Design the fixed mask that turns light from a coded disc into an encoder's signals.

Radii are from the shaft's axis, and angles in line pitches (1/1,024 turn) from the optical centre, at radius 11.6. The disc above carries 1,024 clear lines, half a pitch wide, between radii 10.65 and 12.55; index slits one pitch wide at −11, −9, −3, 7 and 11, between 12.95 and 13.35; and a clear band between 9.85 and 10.25. A 4.3 mm beam is centred on the optics, straying up to 3°.

Six photodiodes lie below: four for two signals and their inverses, one for the index, one for its steady reference. Their windows need 0.5 between them.

The mask lies in a pocket 11.4 long, with its outer wall at radius 14 and corners of R4.2, and is shifted there to align it. On the inside a collar turns at radius 8.6. Its seat is 0.7 below the disc. It must stay clear of the disc, yet close enough for sharp lines. We build 50,000 encoders a year, with one each.

The slits are about 0.036 mm wide, so they are made by photoresist in a metal film on soda-lime glass, many to a sheet.

At 0.5 thick the mask leaves a 0.2 gap to the disc. Light straying 3° then shifts 0.010, under a third of a slit. The film is on the side that faces the disc, as glass between the two patterns would add to that distance.

Four fields of 14 slits stand at phases of 0, 1/4, 1/2 and 3/4 pitch. They span radii 10.75 to 11.35 and 11.85 to 12.45, inside the disc's lines by 0.1. Each signal and its inverse lie crosswise about the beam's centre, so a small shift leaves the phase between the signals nearly alone. The index slits repeat the disc's, and one window four pitches wide feeds the reference diode.

The outline, 11 × 4.4 with R4 corners, leaves 0.2 at the ends and outside, and 0.8 to the collar. It locates nothing, so it can be cut coarsely.

The part in build123d (millimetres):

```python
"""Slit mask. Its printed side, z = 0, faces the disc."""

from math import cos, radians, sin
from build123d import *

LINES = 1024
OPTIC_R, FIELD_H, INDEX_H, GUARD = 11.6, 0.6, 0.4, 0.5  # the six windows lie a guard band apart
OUTER_FIELD = (OPTIC_R + GUARD / 2, OPTIC_R + GUARD / 2 + FIELD_H)
INDEX_TRACK = (OUTER_FIELD[1] + GUARD, OUTER_FIELD[1] + GUARD + INDEX_H)
INNER_FIELD, REFERENCE_TRACK = ((2 * OPTIC_R - b, 2 * OPTIC_R - a) for a, b in (OUTER_FIELD, INDEX_TRACK))
MASK_L = 11
MASK_W = 4.4
MASK_T = 0.5
MASK_R = 4
FILM = 0.01  # the metal film round the clear lines, twenty times its true thickness


def polar(r, angle):
    return r * cos(radians(angle)), r * sin(radians(angle))


def window(radii, pitches, width=0.5):
    """Corners of a clear line in the film; its place and width are in line pitches."""
    a, b = ((pitches + side * width / 2) * 360 / LINES for side in (-1, 1))
    return [polar(radii[0], a), polar(radii[1], a), polar(radii[1], b), polar(radii[0], b)]


INDEX_WINDOWS = [window(INDEX_TRACK, n, 1) for n in (-11, -9, -3, 7, 11)]
FIELDS = ((OUTER_FIELD, 4), (OUTER_FIELD, -16.75), (INNER_FIELD, -17.5), (INNER_FIELD, 4.75))
MASK_WINDOWS = [window(radii, first + n) for radii, first in FIELDS for n in range(14)]
MASK_WINDOWS += INDEX_WINDOWS + [window(REFERENCE_TRACK, 0, 4)]


def mask_outline(play=0):
    """Its two round corners follow those of the pocket."""
    with BuildSketch() as outline:
        with Locations((OPTIC_R, 0)):
            Rectangle(MASK_W + 2 * play, MASK_L + 2 * play)
        fillet(outline.vertices().group_by(Axis.X)[-1], MASK_R + play)
    return outline.sketch


outline = mask_outline()
with BuildPart() as mask:
    extrude(outline, -MASK_T)
    extrude([Face(Wire.make_polygon(w)) for w in MASK_WINDOWS], -FILM, mode=Mode.SUBTRACT)

result = mask.part
```
